- Carries the vertical guide of a small plate lift on the rear face of a stage carriage.
- Datum: that face; y across from its middle, z up from the plane the carriage's rails stand on.
- Carriage: M4 threads at y ±12, z 25 and 41; 3 mm dowels at y ±30, z 33.
- Two 12 mm guide rails, 70 mm long, on the front side at y ±34, centred on z 94, M3 at 25 mm pitch.
- The lift's arm, 20 mm wide and 6.5 mm thick, passes through to a nut behind. Its underside starts at z 59.5 and rises 34 mm. It needs a firm stop at both ends.
- A slotted sensor sits on the rear at y 28, z 60, M3 19 mm apart in height.
- Worst load: the lift stalls under an obstacle, 99 N at 172 mm from the lead screw, a moment of 17 N m.
- A deck passes at z 145.
- Quantity: 40 a year.

Rails, arm and stops all meet in one plane, so a single flat plate does the work: 6061, 88 x 111 mm and 8 mm thick, milled from a block in two set-ups.

The arm passes through a window 28 mm wide and 40.5 mm high. That height is the arm's 6.5 mm plus 34 mm of travel, so the window's lower and upper edges are the stops and no extra parts are needed.

The window also sets the weakest section: two legs 30 mm wide, less the screw holes. With 17 N m on a section modulus of about 544 mm³ the stress is 31 MPa, far below the yield of 6061.

One dowel enters a reamed hole and the other a slot that points at it, which keeps the plate upright. The rails are held by their screws alone, with 0.5 mm of play in the rails' holes, so they are set upright and parallel with a dial gauge before the screws are tightened. Rail and sensor threads go right through. The top ends at z 129, clear of the deck.

CAD program (FreeCAD, mm):

```python
"""Upright, drawn flat: x is the brief's y, y is the brief's z, and z runs rearward from the carriage's face."""

import FreeCAD as App
import Part
from FreeCAD import Vector

RAIL_PITCH = 25
PAD_U, SIDE_HOLES_W = 12, (25, 41)
PIN_D = 3
UPRIGHT_PIN = (30, 33)
SLOT_PLAY, SLOT_RUN = 0.03, 1  # what is screwed down on two dowels takes the second in a slot: its play across, and its run along the pins' line
SENSOR_HOLES = 19
LIFT_TRAVEL = 34
LIFT_RAIL_Y = 34
LIFT_RAIL_Z = 94
UPRIGHT_T, UPRIGHT_Y, UPRIGHT_Z = 8, 44, (18, 129)
SLIDE_Z = 59.5
SLIDE_T = 6.5
TAIL_Y = 10
LIFT_SENSOR_Y = 28
LIFT_SENSOR_Z = 60
CLEAR = {3: 3.4, 4: 4.5, 5: 5.5, 6: 6.6}
UP = Vector(0, 0, 1)
SIDES = (-1, 1)


def drill(points, d, z0, z1):
    return [Part.makeCylinder(d / 2, z1 - z0, Vector(x, y, z0)) for x, y in points]


def pin_slot(pins, d, z):
    """The slot for the second of two dowels. It points at the first, so it clocks the piece whatever their distance."""
    first, second = [Vector(x, y, z) for x, y in pins]
    r = (d + SLOT_PLAY) / 2
    along = (second - first).normalize()
    across = UP.cross(along) * r
    start, end = second - along * (SLOT_RUN / 2), second + along * (SLOT_RUN / 2)
    outline = Part.Wire([
        Part.makeLine(start - across, end - across),
        Part.Arc(end - across, end + along * r, end + across).toShape(),
        Part.makeLine(end + across, start + across),
        Part.Arc(start + across, start - along * r, start - across).toShape(),
    ])
    return Part.Face(outline)


def hole_and_slot(pins, d, z0, z1):
    return drill(pins[:1], d, z0, z1) + [pin_slot(pins, d, z0).extrude(UP * (z1 - z0))]


def block(x, y, z, radius):
    """A block between the given bounds, its upright edges rounded."""
    box = Part.makeBox(x[1] - x[0], y[1] - y[0], z[1] - z[0], Vector(x[0], y[0], z[0]))
    upright_edges = [e for e in box.Edges if abs(e.tangentAt(e.FirstParameter).z) > 0.9]
    return box.makeFillet(radius, upright_edges)


def span(half, at=0):
    return at - half, at + half


UPRIGHT_PINS = [(s * UPRIGHT_PIN[0], UPRIGHT_PIN[1]) for s in SIDES]
UPRIGHT_BOLTS = [(s * PAD_U, w) for s in SIDES for w in SIDE_HOLES_W]
LIFT_RAIL_BOLTS = [(s * LIFT_RAIL_Y, LIFT_RAIL_Z + k * RAIL_PITCH) for s in SIDES for k in (-1, 0, 1)]
LIFT_SENSOR_BOLTS = [(LIFT_SENSOR_Y, LIFT_SENSOR_Z + s * SENSOR_HOLES / 2) for s in SIDES]

upright = block(span(UPRIGHT_Y), UPRIGHT_Z, (0, UPRIGHT_T), 3)
upright = upright.cut(block(span(TAIL_Y + 4), (SLIDE_Z, SLIDE_Z + SLIDE_T + LIFT_TRAVEL), (0, UPRIGHT_T), 3.5))  # its edges stop the slide
upright = upright.cut(drill(UPRIGHT_BOLTS, CLEAR[4], 0, UPRIGHT_T))
upright = upright.cut(drill(LIFT_RAIL_BOLTS + LIFT_SENSOR_BOLTS, 3, 0, UPRIGHT_T))
upright = upright.cut(hole_and_slot(UPRIGHT_PINS, PIN_D, 0, UPRIGHT_T))

result = upright
Part.show(result)
```
